- Cross-beam of a filling robot; carries the sideways axis. Datum: mid-length, mid-height, front of the rail wall.
- Uprights: inner faces 456 apart, from 33 ahead to 79 behind. M6 holes 18 and 67 behind, 4 mm dowels 9 behind, all at heights ±40.
- Rails: 12 wide, 388 long, heights ±27, M3 at 25 pitch.
- Motor behind the wall at x 191.5, put in from the rear: 56.4 square, 64.5 long with plug, pilot 38.1, M5 on a 47.14 square. Its bracket: M4 at x 216.5, ±5.5.
- Hatch over the motor's window: 66 × 90 sheet on the rear face, M3 at x 175.5 and 207.5, heights ±40.
- Tensioner: 20 × 5 plate about x −189.5, M3 at x −208.5, ±5.5; jack screw from the left.
- Sensor: M3 at x −218 and −201, height 23; 11 mm lead hole between.
- Carriage lips pass at heights ±41 to ±45.
- Chain on top: M3 at x −120, 49 and 59 behind; leads, 34 × 18, at x −148, 50.5 behind.
- Load: 68 N, 153 ahead. 300 a year.

The contents set the size, not the load. Top and bottom walls alone give 2 × 112 × 4 × 48² = 2.1 million mm⁴, so 68 N at mid-span bends the beam about 0.001 mm.

I extrude it in 6063, 100 × 112 mm: an open trough in front for rails and belt, and a closed chamber behind for the motor. The wall between is 10 mm thick, for threads. The chamber is 65 mm deep and 68 mm high between its screw bosses, which just takes motor and plug; they go in through a 60 mm window at the rear. The trough's walls stand at ±46, 1 mm clear of the lips.

An extruded face isn't straight enough for rails, so their seats are milled 1 mm deep, in one set-up with the motor's. The lower rail lies against a reference flank; the upper has 0.1 mm at each side to follow it. The ends are milled square, because the uprights seat on them.

The part in build123d (millimetres):

```python
"""Cross-beam. Its origin is the brief's datum, but it lies on its back: x runs to the right, y up and z ahead.
So in its cuts UP means ahead, DOWN behind, BACK up and FRONT down.
WEB_Y and BEAM_Z are the datum's place in the whole machine, where y runs back and z up."""

import math
from collections import namedtuple
from build123d import *

UP = (0, 0, 1)
DOWN = (0, 0, -1)
RIGHT = (1, 0, 0)
BACK = (0, 1, 0)
FRONT = (0, -1, 0)
SIDES = (1, -1)
PITCH = {3: 0.5, 4: 0.7, 5: 0.8, 6: 1, 10: 0.75}  # metric threads, by size; M10 is a fine one, and not used here
DRILL_POINT = 140
LEAD_IN = 0.5
FIT = 0.02  # a pressed dowel's hole is this much under
DOWEL_IN = 7
MILL_R = 5.5  # inside corners of deep milled steps
HALF = 228
LINE_W, LINE_DEEP = 2, 1  # the shallow lines of all profiles
DECK_T = 10
GAP = 0.2
POST_Y = 431
POST_D = 112
BEAM_DOWEL = 4
BEAM_DOWEL_Y = 473
BEAM_Z, BEAM_H, BEAM_WALL = 430, 100, 4
WEB_Y = 464  # the face that carries the X rails
BEAM_PORT_YS, BEAM_PORT_V, BEAM_BOSS = (482, 531), 40, 6
BEAM_LINES = (449, 487)
WINDOW = 60
HATCH_SCREWS = 16
Rail = namedtuple("Rail", "width height pitch top gap block_w block_l steel_l along across deep")
RAIL_12 = Rail(12, 8, 25, 13, 3, 27, 34.7, 21.7, 15, 20, 3.5)  # miniature profile rail 12
RAIL_15 = Rail(15, 10, 40, 16, 4, 32, 42.1, 26.7, 20, 25, 4)  # miniature profile rail 15
Guide = namedtuple("Guide", "plane rail length lanes blocks pose half grip")  # pose, half: middle and half length of what slides; grip: under its screws' heads
STROKE, Z_STROKE = 300, 100
HEAD_X, Z_BACK_Y, Z_HOME = -143, 412, 446
X_GUIDE = Guide(Plane((0, WEB_Y, BEAM_Z), x_dir=RIGHT, z_dir=FRONT), RAIL_12, 388, (27, -27), 24, HEAD_X, 46, 5)
Z_GUIDE = Guide(Plane((HEAD_X, Z_BACK_Y, Z_HOME - Z_STROKE / 2), x_dir=UP, z_dir=FRONT), RAIL_15, 200, (0,), 22, Z_STROKE / 2, 37, 2.5)
SEAT = 1
SEAT_R = 3
SENSOR_V = 23
SENSOR_SCREWS = 17
SENSOR_HOLE = 11
FLAG_L = 15
Drive = namedtuple("Drive", "guide idler motor")
X_DRIVE = Drive(X_GUIDE, -189.5, 191.5)
NEMA23_SCREWS = 47.14
NEMA23_PILOT = 38.1
ARM_SCREWS = (25, 5.5)
TENSIONER_W, TENSIONER_T, TENSIONER_TAIL, TENSIONER_NOSE, TENSIONER_SCREWS, TENSIONER_PLAY = 20, 5, 34, 9, (-19, 5.5), 2.5
CHAIN_X = -101
CHAIN_Y = 518
CHAIN_HOLE_AT = 19
CHAIN_HOLE_Y = 5
CHAIN_SLOT = (-148, 34, 18)
CHAIN_SLOT_Y = 514.5


def grid(long, wide, z=0, x=0, y=0):
    """The four corners of a rectangle about (x, y)."""
    return [(x + i * long / 2, y + j * wide / 2, z) for i in SIDES for j in SIDES]


def facing(points, way, frame=Location()):
    """Places at the points, with -z along the way that a drill or a screw goes in."""
    frame = frame.location if isinstance(frame, Plane) else frame
    return [frame * Plane(p, z_dir=-Vector(way)).location for p in points]


def hole(points, way, *steps):
    """Cuts a round hole at each point; steps are (diameter, depth) along its wall."""
    wall = [(d / 2, 0, -deep) for d, deep in steps]
    floor = [(0, 0, wall[-1][2])] if steps[-1][0] else []
    tool = Solid.revolve(Face(Wire.make_polygon([(0, 0, 0), *wall, *floor])), 360, Axis.Z)
    with Locations(*facing(points, way)):
        add(tool, mode=Mode.SUBTRACT)


def drilled(points, way, d, deep):
    hole(points, way, (d, 0), (d, deep))


def reamed(points, way, d, deep):
    """A fitting hole with its lead-in."""
    hole(points, way, (d + 2 * LEAD_IN, 0), (d, LEAD_IN), (d, deep))


def point_of(d):
    return d / 2 / math.tan(math.radians(DRILL_POINT / 2))


def under_size(d):
    """The drill that goes before a reamer."""
    return round(d - 0.2, 1)


def dowel_hole(points, way, d, pin):
    """A blind reamed hole for that much of a dowel: the drill runs a little further and leaves its point."""
    under, deep, end = under_size(d), pin + LEAD_IN, pin + 2 * LEAD_IN
    hole(points, way, (d + 2 * LEAD_IN, 0), (d, LEAD_IN), (d, deep), (under, deep), (under, end), (0, end + point_of(under)))


def tapped(points, way, m, deep):
    """A blind thread: the core hole runs two pitches further and ends in the drill's point."""
    core, end = m - PITCH[m], deep + 2 * PITCH[m]
    hole(points, way, (m, 0), (m, deep), (core, deep), (core, end), (0, end + point_of(core)))


def slab(xs, ys, zs, radius=0, mode=Mode.ADD):
    """A block between three pairs of coordinates, with its upright corners rounded."""
    with BuildSketch(Plane.XY.offset(min(zs))) as plan:
        with Locations((sum(xs) / 2, sum(ys) / 2)):
            size = abs(xs[1] - xs[0]), abs(ys[1] - ys[0])
            RectangleRounded(*size, radius) if radius else Rectangle(*size)
    extrude(plan.sketch, amount=abs(zs[1] - zs[0]), mode=mode)


def outline(*corners, mode=Mode.ADD):
    """A polygon in a sketch; a corner (x, y, r) is rounded."""
    face = Face(Wire.make_polygon([c[:2] for c in corners]))
    for x, y, r in (c for c in corners if len(c) > 2):
        face = face.fillet_2d(r, [face.vertices().sort_by_distance((x, y, 0))[0]])
    add(face if face.normal_at().Z > 0 else -face, mode=mode)


def both_sides(*half):
    """Corners of an outline that is symmetric about x = 0, from those on the right."""
    return [*half, *((-c[0], *c[1:]) for c in reversed(half))]


def rail_holes(guide, z=0):
    count = int((guide.length - 10) // guide.rail.pitch) + 1
    return [((k - (count - 1) / 2) * guide.rail.pitch, lane, z) for lane in guide.lanes for k in range(count)]


def sensor_u(guide):
    """The flag's edge stands in the light beam at home."""
    return guide.pose - guide.half - 4 if guide is Z_GUIDE else -STROKE / 2 - guide.half - FLAG_L + 1.5


def sensor_holes(guide, z=0):
    return [(sensor_u(guide) + s * SENSOR_SCREWS / 2, SENSOR_V, z) for s in SIDES]


def tensioner_holes(u, z):
    return [(u + TENSIONER_SCREWS[0], s * TENSIONER_SCREWS[1], z) for s in SIDES]


def arm_holes(u, z):
    return [(u + ARM_SCREWS[0], s * ARM_SCREWS[1], z) for s in SIDES]


def cut_guide_bed(guide, thick):
    """Rail seats, and the threads for rails and home sensor. The master rail lies against a reference flank; a second rail has room at both flanks to follow it."""
    for lane in guide.lanes:
        wide, play = guide.rail.width / 2, (0, GAP) if lane == min(guide.lanes) else (GAP / 2, GAP / 2)
        slab((-guide.length / 2 - SEAT_R, guide.length / 2 + SEAT_R), (lane - wide - play[0], lane + wide + play[1]), (-SEAT, 0), SEAT_R, Mode.SUBTRACT)
    drilled(rail_holes(guide) + sensor_holes(guide), DOWN, 3, thick)


def cut_drive_bed(drive):
    """Threads for the NEMA 23 motor and the pulley's bracket, the tensioner's pocket and the way for the sensor's lead."""
    drilled(grid(NEMA23_SCREWS, NEMA23_SCREWS, x=drive.motor), DOWN, 5, DECK_T)
    tapped(arm_holes(drive.motor, 0), DOWN, 4, 7.1)
    wide = (TENSIONER_W + GAP) / 2
    slab((drive.idler - TENSIONER_TAIL - 3 * TENSIONER_PLAY, drive.idler + TENSIONER_NOSE + 2 * TENSIONER_PLAY), (-wide, wide), (-TENSIONER_T, 0), 3.5, Mode.SUBTRACT)
    drilled(tensioner_holes(drive.idler, 0), DOWN, 3, DECK_T)
    drilled([(sensor_u(drive.guide), SENSOR_V, 0)], DOWN, SENSOR_HOLE, DECK_T)


UPRIGHT_HEADS = [(y, BEAM_Z + s * BEAM_PORT_V) for y in BEAM_PORT_YS for s in SIDES]
BEAM_DOWELS = [(BEAM_DOWEL_Y, BEAM_Z + s * BEAM_PORT_V) for s in SIDES]
BEAM_FRONT, BEAM_REAR = WEB_Y - POST_Y, WEB_Y - POST_Y - POST_D
HATCH_HOLES = grid(2 * HATCH_SCREWS, 2 * BEAM_PORT_V)


def beam_section():
    """x up from the beam's middle, y forward from the web's face: an open trough for the rails and a closed room behind it."""
    half, inner = BEAM_H / 2, BEAM_H / 2 - BEAM_WALL
    front, rear = (WEB_Y - y for y in BEAM_PORT_YS)
    with BuildSketch() as section:
        outline(*both_sides((inner, 0, 1), (inner, BEAM_FRONT, 0.5), (half, BEAM_FRONT, 1), (half, BEAM_REAR, 1)))
        edge = BEAM_PORT_V - BEAM_BOSS
        outline(*both_sides((edge, -DECK_T, 1), (edge, front - BEAM_BOSS, BEAM_BOSS - 1), (inner, front - BEAM_BOSS, 1), (inner, rear + BEAM_BOSS, 1),
                            (edge, rear + BEAM_BOSS, BEAM_BOSS - 1), (edge, BEAM_REAR + BEAM_WALL, 1)), mode=Mode.SUBTRACT)
        with Locations(*[(s * BEAM_PORT_V, w) for s in SIDES for w in (front, rear)]):
            Circle((6 - PITCH[6]) / 2, mode=Mode.SUBTRACT)
        with Locations(*[(half, WEB_Y - y) for y in BEAM_LINES]):
            Rectangle(2 * LINE_DEEP, LINE_W, mode=Mode.SUBTRACT)
    return section.sketch


top, chain = BEAM_H / 2, WEB_Y - CHAIN_Y
with BuildPart() as beam:
    with BuildSketch(Plane.YZ):
        add(beam_section())
    extrude(amount=HALF, both=True)
    cut_guide_bed(X_GUIDE, DECK_T)
    cut_drive_bed(X_DRIVE)
    reamed([(X_DRIVE.motor, 0, -DECK_T)], UP, NEMA23_PILOT + 0.1, DECK_T)
    for s in SIDES:
        drilled([(s * HALF, z - BEAM_Z, WEB_Y - y) for y, z in UPRIGHT_HEADS], (-s, 0, 0), 6, 13)
        dowel_hole([(s * HALF, z - BEAM_Z, WEB_Y - y) for y, z in BEAM_DOWELS], (-s, 0, 0), BEAM_DOWEL - FIT, DOWEL_IN)
    slab((X_DRIVE.motor - WINDOW / 2, X_DRIVE.motor + WINDOW / 2), (-WINDOW / 2, WINDOW / 2), (BEAM_REAR, BEAM_REAR + BEAM_WALL), MILL_R, Mode.SUBTRACT)
    tapped([(X_DRIVE.motor + u, v, BEAM_REAR) for u, v, _ in HATCH_HOLES], UP, 3, 5.5)
    drilled([(CHAIN_X - CHAIN_HOLE_AT, top, chain + s * CHAIN_HOLE_Y) for s in SIDES], FRONT, 3, BEAM_WALL)
    with BuildSketch(Plane((CHAIN_SLOT[0], top, WEB_Y - CHAIN_SLOT_Y), x_dir=RIGHT, z_dir=BACK)):
        SlotOverall(*CHAIN_SLOT[1:])  # the Z leads come up here
    extrude(amount=-BEAM_WALL, mode=Mode.SUBTRACT)

result = beam.part
```
